On top of a motor body of 132 mm diameter, a housing is needed that carries the cable socket, stores the slack of five 1.6 mm leads, keeps out drips and joins the socket to earth; 3,000 a year. Measured from its centre on the body's crown, it stands on two bare 6 mm spots, 17.5 mm to each side and 3 mm below the crown, each with a tapped M3 hole, and squeezes a 1.5 mm silicone gasket to 1.2 mm; an open seam crosses the body 7 mm to the rear. The leads rise from a hole 4.5 mm left and 7 mm ahead and from an earth lug 8.3 mm right, and the socket on top has a 30 mm square flange with M3 screws on a 23 mm square, an 18 mm barrel 6 mm long, and an O-ring of 2 mm cord round it.

A curved foot, posts and a gland in one small conductive piece suit die casting, here in A380. The outside has 1° of draft and the inside 2°. The walls are 2.3 mm at the gasket and thicken upwards.

The box is 31.4 mm square at its foot and 23.8 mm high, which leaves room to wind the slack under the barrel. Its two feet reach through the gasket to the bare spots. The screws so clamp metal on metal, which fixes the squeeze and earths the box. Their heads sit in wells in the side bosses.

A cross wall 5.2 mm behind the centre presses the gasket down ahead of the seam and keeps it out of the wiring room. It is only 4.5 mm high under the socket's hole, so the leads pass over it.

The roof is 3.3 mm thick, with a gland 1.55 mm deep that squeezes the O-ring by 22%. The socket's screw holes lie outside that ring, so they are blind, in four corner posts.

CAD program (build123d, mm):

```python
"""Connector box."""

from math import radians, tan
from build123d import *

FRAME = 132  # body diameter
AXIS = FRAME / 2  # body radius, from its axis up to the crown, where Z = 0
M3 = 3
M3_CORE = 2.5
M3_CLEAR = 3.4
SPOT_H = 63
BOX_W = 31.6
BOX_H = 23.8
BOX_R = 2.5
BOX_WALL = 2.5
BOX_ROOF = 3.3
BOSS_X, BOSS_D, BOSS_H = 17.5, 10.8, 22
BOX_DRAFT, BOX_CORE_DRAFT = 1, 2
BOX_FOOT = -5  # where the drafted walls start, below the saddle
BOX_SEAT = 13.5
BOX_COUNTERBORE = 6.4
FOOT_D = 5.4  # feet set the gasket's squeeze and earth the box
POST_D, POST_H, POST_TAP_DEPTH, POST_DRILL_DEPTH = 6, 10, 7, 7.8  # blind, as they lie outside the O-ring
GASKET_SET = 1.2
DAM_Y, DAM_T, DAM_H = 5.2, 2.4, 4.5  # a cross wall presses the gasket on the tube ahead of the seam, which so stays outside the box
GLAND_D = 23.6
GLAND_DEPTH = 1.55
SOCKET_HOLES = 23
BARREL_L = 6
BARREL_HOLE = 18.4
ON_BASE = (Align.CENTER, Align.CENTER, Align.MIN)
HANGING = (Align.CENTER, Align.CENTER, Align.MAX)


def saddle():
    """The tube with the squeezed gasket on it."""
    with BuildPart() as tube:
        with Locations((0, 0, -AXIS)):
            Cylinder(AXIS + GASKET_SET, 4 * BOX_W, rotation=(90, 0, 0))
    return tube.part


def box_outside():
    with BuildPart() as box:
        with BuildSketch(Plane.XY.offset(BOX_FOOT)):
            RectangleRounded(BOX_W, BOX_W, BOX_R)
        extrude(amount=BOX_H - BOX_FOOT, taper=BOX_DRAFT)
        fillet(box.edges().group_by(Axis.Z)[-1], 0.6)
        with BuildPart() as bosses:
            with BuildSketch(Plane.XY.offset(BOX_FOOT)):
                SlotCenterToCenter(2 * BOSS_X, BOSS_D)
            extrude(amount=BOSS_H - BOX_FOOT, taper=BOX_DRAFT)
            fillet(bosses.edges().group_by(Axis.Z)[-1], 0.6)
        fillet([e for e in box.edges() if e.length > BOSS_H and abs(e.center().X) < BOX_W / 2 and abs(e.center().Y) < BOSS_D / 2 and e.center().Z < BOSS_H / 2 and e.center().Z > 0], 0.6)
    return box.part


def box_room():
    """The room inside the box, with a post in each upper corner for the socket's screws, and the dam across it."""
    roof, half = BOX_H - BOX_ROOF, BOX_W / 2 - BOX_WALL + 0.3
    dam = DAM_T / 2 - (GASKET_SET - BOX_FOOT) * tan(radians(BOX_CORE_DRAFT))
    with BuildPart() as room:
        with BuildSketch(Plane.XY.offset(BOX_FOOT)):
            for front, back in ((-half, DAM_Y - dam), (DAM_Y + dam, half)):
                with Locations((0, (front + back) / 2)):
                    RectangleRounded(2 * half, back - front, BOX_R)
        extrude(amount=roof - BOX_FOOT, taper=BOX_CORE_DRAFT)
        walls = room.faces()
        with BuildSketch(Plane.XY.offset(BOX_H - POST_H)):
            with GridLocations(SOCKET_HOLES + POST_D, SOCKET_HOLES + POST_D, 2, 2):
                RectangleRounded(2 * POST_D, 2 * POST_D, POST_D / 2)
            with Locations((0, DAM_Y)), GridLocations(SOCKET_HOLES + POST_D, 0, 2, 1):  # the rear posts run into the dam
                Rectangle(2 * POST_D, 2 * POST_D, align=(Align.CENTER, Align.MIN))
        extrude(amount=POST_H, taper=-1.5 * BOX_CORE_DRAFT, mode=Mode.SUBTRACT)
        fillet(room.edges().group_by(Axis.Z)[-1], 0.8)
        under_posts = room.edges().filter_by(Plane.XY).group_by(Axis.Z)[1]
        fillet([e for e in under_posts if min(wall.distance_to(e @ 0.5) for wall in walls) < 0.01], 0.6)
    return room.part


def box_windows():
    """What the upper die forms: the socket's hole, which runs on down to the dam's crest, the O-ring's gland and the wells for the two screws."""
    slope = tan(radians(1.5 * BOX_CORE_DRAFT))
    with BuildPart() as pins:
        with Locations((0, 0, DAM_H)):
            Cone(BARREL_HOLE / 2 - (BOX_H - BARREL_L - DAM_H) * slope, BARREL_HOLE / 2 + BARREL_L * slope, BOX_H - DAM_H, align=ON_BASE)
        with Locations((0, 0, BOX_H - GLAND_DEPTH)):
            Cone(GLAND_D / 2, GLAND_D / 2 + BOX_ROOF * slope, BOX_ROOF, align=ON_BASE)
        with Locations((-BOSS_X, 0, BOX_SEAT), (BOSS_X, 0, BOX_SEAT)):
            Cone(BOX_COUNTERBORE / 2, BOX_COUNTERBORE / 2 + BOX_SEAT * slope, BOX_SEAT, align=ON_BASE)
        fillet([e for e in pins.edges().filter_by(GeomType.CIRCLE) if min(abs(e.radius - d / 2) for d in (GLAND_D, BOX_COUNTERBORE)) < 0.01], 0.4)
    return pins.part


def box_feet():
    """They reach through the gasket, so that the screws clamp metal on metal."""
    high = AXIS - SPOT_H
    with BuildPart() as feet:
        with Locations((-BOSS_X, 0, -high), (BOSS_X, 0, -high)):
            Cone(FOOT_D / 2, FOOT_D / 2 + high * tan(radians(1.5 * BOX_CORE_DRAFT)), high, align=ON_BASE)
    return feet.part


outside, hollows, feet = box_outside(), [saddle(), box_room(), box_windows()], box_feet()
with BuildPart() as box:
    add(outside)
    for hollow in hollows:
        add(hollow, mode=Mode.SUBTRACT)
    add(feet)
    with Locations((-BOSS_X, 0, BOX_SEAT), (BOSS_X, 0, BOX_SEAT)):
        Hole(M3_CLEAR / 2)
    with Locations((0, 0, BOX_H)), GridLocations(SOCKET_HOLES, SOCKET_HOLES, 2, 2):
        Cylinder(M3 / 2, POST_TAP_DEPTH, align=HANGING, mode=Mode.SUBTRACT)
        Cylinder(M3_CORE / 2, POST_DRILL_DEPTH, align=HANGING, mode=Mode.SUBTRACT)

result = box.part
```
